Design the shaft of a 6,000 rpm servo motor, 30,000 a year. Positions count rearward from the mounting face. The customer's plain end is 9 h6, with its tip at -25 and a 10 mm shoulder from -11. A 12 mm lip seal against gearbox oil sits at -3 to 1. A 12 x 28 x 8 bearing at 2.4 locates the shaft both ways; an 8 x 22 x 7 bearing at 67.5 floats. Between them come brake parts with a 15 mm bore (10.4 to 25), a brake hub of 12.1 mm bore (25.55 to 32.2) and the bonded rotor of 12 mm bore (to 66.2); hub and rotor have tabs 2.9 mm wide that reach in to 4.9 mm from the axis. An encoder hub of 8 mm bore follows at 74.5, with a 2 mm dowel at 80 in line with the tabs, which reaches in to 3.3 mm from the axis, and an M3 centre screw, which reaches forward to 79.3; the hub's floor is at 84.5. Loads are 200 N radial at -18, 50 N inward and 2.5 N m.

Bending peaks where the 10 mm neck ends, 15 mm from the load: 3,000 N mm gives 31 MPa. 42CrMo4 carries that easily; I choose it because it also hardens, and the seal's lip needs a hard land. Only that land is hardened.

The front bearing's inner ring is held between a 14 mm collar and a groove for a retaining ring, so push and pull both end there. The collar runs inside the brake's 15 mm bores with 0.5 mm to spare. Behind it, one 3 mm keyway serves brake hub and rotor together. Its floor is 4.7 mm from the axis, 0.2 below the tabs. The seat for both is 11.97 mm, which leaves room for adhesive.

Both journals are ground to k5, 12.007 and 8.006 mm as drawn. All seats are ground between centres, so both ends have one, and a relief groove before the 10 mm shoulder lets the wheel run out. A slot in the tail, open to the rear, takes the encoder hub's dowel.

CAD program (CadQuery, mm):

```python
"""Shaft."""

import math
import cadquery as cq

PILOT_H = 3
LEAD_IN = 0.3
PITCH = {2: 0.4, 2.5: 0.45, 3: 0.5}
FRONT_BEARING = (12, 28, 8)  # bearing 6001, 5.4 kN: the rated shaft load puts 276 N on it, which gives 21,000 hours at 6,000 rpm
SEAL_LAND = 11.97
FRONT_BEARING_AT = 2.4
CLIP_D, CLIP_T = 11.5, 1  # DIN 471 for a 12 mm shaft
BRAKE_AT = FRONT_BEARING_AT + FRONT_BEARING[2]
BRAKE_L = 12
AIR_GAP = 0.15
ARMATURE_T = 2.4
POLE_AT = BRAKE_AT + BRAKE_L
ARMATURE_AT = POLE_AT + AIR_GAP
LINING_AT = ARMATURE_AT + ARMATURE_T
HUB_AT = LINING_AT + 0.6
STACK_END_AT = 63.2
PIN_SLOT = 2.1
KEYWAY_W = 3
KEYWAY_R = 4.7
END_RING_T = 3
REAR_BEARING = (8, 22, 7)  # bearing 608
REAR_BEARING_AT = 67.5
SHAFT_D, SHAFT_L, SHOULDER_D, SHOULDER_L = 9, 25, 10, 11  # 9 h6 servo shaft end
RUNOUT_D, RUNOUT_W, RUNOUT_AT = 8.7, 0.9, -SHOULDER_L - 1  # the grinding relief before the shoulder
JOURNAL_AT, COLLAR_D, ABUT_D, TAIL_D, TAIL_END_AT, TAIL_TAP = -PILOT_H, 14, 10.5, 7.99, 83.5, 6
FRONT_JOURNAL, CORE_SEAT, REAR_JOURNAL = 12.007, 11.97, 8.006  # k5 for the bearings, play for the adhesive between
NOSE_CENTRE, TAIL_CENTRE = 3, 4
CORE_END_AT = STACK_END_AT + END_RING_T + 0.3
KEYWAY_AT = (HUB_AT, REAR_BEARING_AT)
TAIL_KEY_AT = 80
TAIL_KEYWAY_R = 3
DISC_HUB_AT = REAR_BEARING_AT + REAR_BEARING[2]


def turned(outline):
    """The solid of a turned outline, given as diameters and heights."""
    return cq.Workplane("XZ").polyline([(d / 2, z) for d, z in outline]).close().revolve(360, (0, 0, 0), (0, 1, 0))


def drill_depth(thread, depth):
    return depth + 1.5 * PITCH[thread] + 0.1


def tapped(thread, depth):
    """A blind tapped hole from z = 0 down, with its tap drill and the drill's point."""
    core, end = thread - PITCH[thread], drill_depth(thread, depth)
    return turned([(0, 0), (thread, 0), (thread, -depth), (core, -depth), (core, -end), (0, -end - 0.18 * core)])


def top(z, y):
    """The plane of a keyway's floor, at y from the axis and centred on z; its own X runs along the shaft."""
    return cq.Plane(origin=(0, y, z), xDir=(0, 0, 1), normal=(0, 1, 0))


CLIP_AT = FRONT_BEARING_AT - CLIP_T - 0.1
SHAFT_NOSE = [(SHAFT_D - 1, -SHAFT_L), (SHAFT_D, 0.5 - SHAFT_L), (SHAFT_D, RUNOUT_AT), (SHOULDER_D, -SHOULDER_L), (SHOULDER_D, JOURNAL_AT), (SEAL_LAND - 0.8, JOURNAL_AT),
              (SEAL_LAND, JOURNAL_AT + 0.7), (SEAL_LAND, CLIP_AT + 0.3), (FRONT_JOURNAL, CLIP_AT + 0.6), (FRONT_JOURNAL, BRAKE_AT), (COLLAR_D - 0.4, BRAKE_AT), (COLLAR_D, BRAKE_AT + 0.2)]
SHAFT_TAIL = [(TAIL_D - 0.6, TAIL_END_AT), (TAIL_D, TAIL_END_AT - LEAD_IN), (TAIL_D, DISC_HUB_AT + 0.3), (REAR_JOURNAL, DISC_HUB_AT), (REAR_JOURNAL, REAR_BEARING_AT), (ABUT_D, REAR_BEARING_AT),
              (CORE_SEAT, CORE_END_AT), (CORE_SEAT, HUB_AT), (COLLAR_D, HUB_AT)]


part = turned([(0, -SHAFT_L), *SHAFT_NOSE, *SHAFT_TAIL[::-1], (0, TAIL_END_AT)])
part = part.cut(turned([(CLIP_D, CLIP_AT), (COLLAR_D, CLIP_AT), (COLLAR_D, FRONT_BEARING_AT), (CLIP_D, FRONT_BEARING_AT)]))
part = part.cut(cq.Workplane("XY", origin=(0, 0, RUNOUT_AT - RUNOUT_W)).circle(SHOULDER_D / 2).circle(RUNOUT_D / 2).extrude(RUNOUT_W))
# Keyway for the tabs of the brake hub and the rotor laminations
part = part.cut(
    cq.Workplane(top(sum(KEYWAY_AT) / 2, KEYWAY_R))
    .slot2D(KEYWAY_AT[1] - KEYWAY_AT[0] + KEYWAY_W, KEYWAY_W)
    .extrude(COLLAR_D / 2)
)
# Keyway for the disc hub's dowel
part = part.cut(
    cq.Workplane(top(TAIL_END_AT, TAIL_KEYWAY_R))
    .slot2D(2 * (TAIL_END_AT - TAIL_KEY_AT + 0.5) + PIN_SLOT, PIN_SLOT)
    .extrude(TAIL_D / 2)
)
part = part.cut(tapped(3, TAIL_TAP).translate((0, 0, TAIL_END_AT)))
# Centres for turning and grinding
for end, way, d in ((-SHAFT_L, 1, NOSE_CENTRE), (TAIL_END_AT, -1, TAIL_CENTRE)):
    part = part.cut(turned([(0, end), (d, end), (0, end + way * d * math.sqrt(3) / 2)]))

result = part
```
